The battery of a driverless carrier stands on a flat steel floor, and a strap holds it down from above. Something must keep its foot from sliding.

- Battery: 196 × 210 mm, upright edges rounded at 8 mm, 15 kg. It is lifted in and out from above.
- Measured from the battery's centre, steel walls stand at y = ±112 and at x = +106, and an aluminium block at x = −106.
- The vehicle brakes at up to 1.8 m/s² and shakes on rough floors. The sides of the battery's case must not rub on metal.
- The floor has a 130 mm square opening under the battery's middle.
- One per vehicle, 120 a year.

Braking pushes the battery with only 15 × 1.8 = 27 N, so nothing stronger than a soft frame around its foot is needed. I cut one ring from 6 mm NBR sheet by laser. That needs no tool at 120 a year, and the rubber keeps the sides of the case off the metal.

The opening is 196.4 × 210.4 mm with 8 mm corners. The battery so drops in with 0.2 mm to spare on each side.

The ring is 6.3 mm wide, which makes it 209 × 223 outside. It nearly fills the bay: 0.5 mm is left to the side walls and 1.5 at the ends. The walls therefore back it up, and the adhesive under it only has to keep it in place while the battery is out. The floor's opening lies well inside the ring, so the whole underside can be bonded.

The model, in build123d:

```python
"""Battery cradle. Locates the battery's foot between the three steel walls and the aluminium block."""

from build123d import *

BATTERY = (196, 210, 225)
CRADLE_W = 6.5
CRADLE_T = 6


def windows(points, width, height, radius):
    with Locations(*points):
        RectangleRounded(width, height, radius, mode=Mode.SUBTRACT)


with BuildPart() as cradle:
    with BuildSketch():
        RectangleRounded(BATTERY[0] + 2 * CRADLE_W, BATTERY[1] + 2 * CRADLE_W, 12)
        windows([(0, 0)], BATTERY[0] + 0.4, BATTERY[1] + 0.4, 8)
    extrude(amount=CRADLE_T)

result = cradle.part
```
